A lever is wanted to lock the lower edge of an outdoor meter-box cover, worked by one finger and without tools. Take the pivot as datum, seen from the front.

The lever turns against the cover's face on a rivet with a 5 mm shoulder, 2.2 long, which also holds a 0.5 wave washer. The box's keeper is a level plate, 1.6 thick, with its top 7.4 below the pivot. Its slot runs from 19.5 to 41.5 left of the pivot, and from 3 in front of the cover's face to 1 behind it. A strip 5 wide closes the slot in front.

Shut, the lever must come to a definite stop and hold a 150 N pull on the cover. Below the keeper it must accept a padlock with a 9.5 shackle, or a ribbon seal 8 wide. Bare hands and rain reach it for decades. Quantity: 20,000 a year.

The lever rubs on its pivot and keeper, which would wear through paint or plating, so it is bare stainless 304. It is blanked and pierced from 1.5 sheet, with one bend. That leaves its edges sharp and burred, and they could cut the bare fingers that work it. So after bending, and before it is fitted, it is tumbled until they are rounded by about 0.2.

The tongue is a curved band between radii 24 and 41 about the pivot. It therefore passes the same part of the slot at every angle, with about 3 and 1.2 to spare at the ends. Less than 40 degrees of turn lifts it clear.

A finger tab, 15 wide, is bent forward at the top of the tongue. When the lever is turned down, the tab lands on the strip in front of the slot and stops it.

A pull on the cover presses the tongue against that strip. The cover bears on the lever just above, so the tongue is mostly sheared: 150 N over 17 x 1.5 is about 6 MPa.

A 10 hole takes the padlock and a 9 x 2 slot the ribbon. The pivot hole is 5.2, for free turning.

The model, in build123d:

```python
"""Latch. The pivot is the origin, at the lever's back face, with Z to the front. It is drawn turned up 34 degrees from shut,
and with sharp edges, which tumbling rounds by about 0.2."""

from build123d import *

LATCH_T = 1.5
LATCH_PLAY = 0.1
LATCH_EYE, TONGUE_IN, TONGUE_OUT, TONGUE_DROP, THROAT_ANGLE = 7, 24, 41, 8.3, 20
TAB_FROM, TAB_TO, TAB_ROOT, TAB_OUT, TAB_TAPER = 23, 38, 15.5, 4, 4
LOCK_D, LOCK_AT, SEAL_SLOT, SEAL_AT, SEAL_ANGLE = 10, (-32.5, -0.5), (9, 2), (-32, 9.5), -25
RIVET_D = 5


def strip(run, t, start, heading=0):
    """The section of a strip whose middle line follows a run."""
    with BuildSketch() as section:
        with BuildLine():
            at, way = Vector(start), Vector(1, 0).rotate(Axis.Z, heading)
            for step in run:
                edge = JernArc(at, way, step[1] + t / 2, step[0]) if isinstance(step, tuple) else Line(at, at + way * step)
                at, way = edge @ 1, edge % 1
        trace(line_width=t)
    return section.sketch


def latch_face():
    """The lever's flat face: an eye, an arm and a tongue that is curved about the pivot."""
    throat = Vector(-TONGUE_IN, 0).rotate(Axis.Z, -THROAT_ANGLE)
    inner, outer = [(-(r ** 2 - TONGUE_DROP ** 2) ** 0.5, -TONGUE_DROP) for r in (TONGUE_IN, TONGUE_OUT)]
    neck = Vector(0, LATCH_EYE).rotate(Axis.Z, SEAL_ANGLE)
    with BuildSketch() as face:
        with BuildLine():
            Polyline((-TAB_TO, TAB_ROOT), (-TAB_FROM, TAB_ROOT), neck, -neck, throat)
            RadiusArc(throat, inner, -TONGUE_IN)
            Line(inner, outer)
            RadiusArc(outer, (-TAB_TO, TAB_ROOT), TONGUE_OUT)
        make_face()
        fillet(face.vertices().group_by(Axis.Y)[0], 4)
        fillet(face.vertices().sort_by_distance(throat)[0], 1)
        Circle(LATCH_EYE)
    return face.sketch


def latch_tab():
    """The finger tab beyond its bend."""
    with BuildSketch() as tab:
        Polygon((-TAB_TO, 0), (-TAB_FROM, 0), (-TAB_FROM - TAB_TAPER, TAB_OUT), (TAB_TAPER - TAB_TO, TAB_OUT), align=None)
        fillet(tab.vertices().group_by(Axis.Y)[-1], 3)
    return tab.sketch


with BuildPart() as latch:
    with BuildSketch():
        add(latch_face())
        Circle(RIVET_D / 2 + LATCH_PLAY, mode=Mode.SUBTRACT)
        with Locations(LOCK_AT):  # for a 9.5 padlock shackle
            Circle(LOCK_D / 2, mode=Mode.SUBTRACT)
        with Locations(SEAL_AT):  # for a ribbon seal
            SlotOverall(*SEAL_SLOT, rotation=SEAL_ANGLE, mode=Mode.SUBTRACT)
    extrude(amount=LATCH_T)
    with BuildSketch(Plane.YZ.offset(-TAB_TO)):
        add(strip([(90, LATCH_T)], LATCH_T, (TAB_ROOT, LATCH_T / 2)))
    extrude(amount=TAB_TO - TAB_FROM)
    extrude(Pos(0, TAB_ROOT + LATCH_T, 2 * LATCH_T) * Rot(X=90) * latch_tab(), LATCH_T, dir=(0, 1, 0))

result = latch.part
```
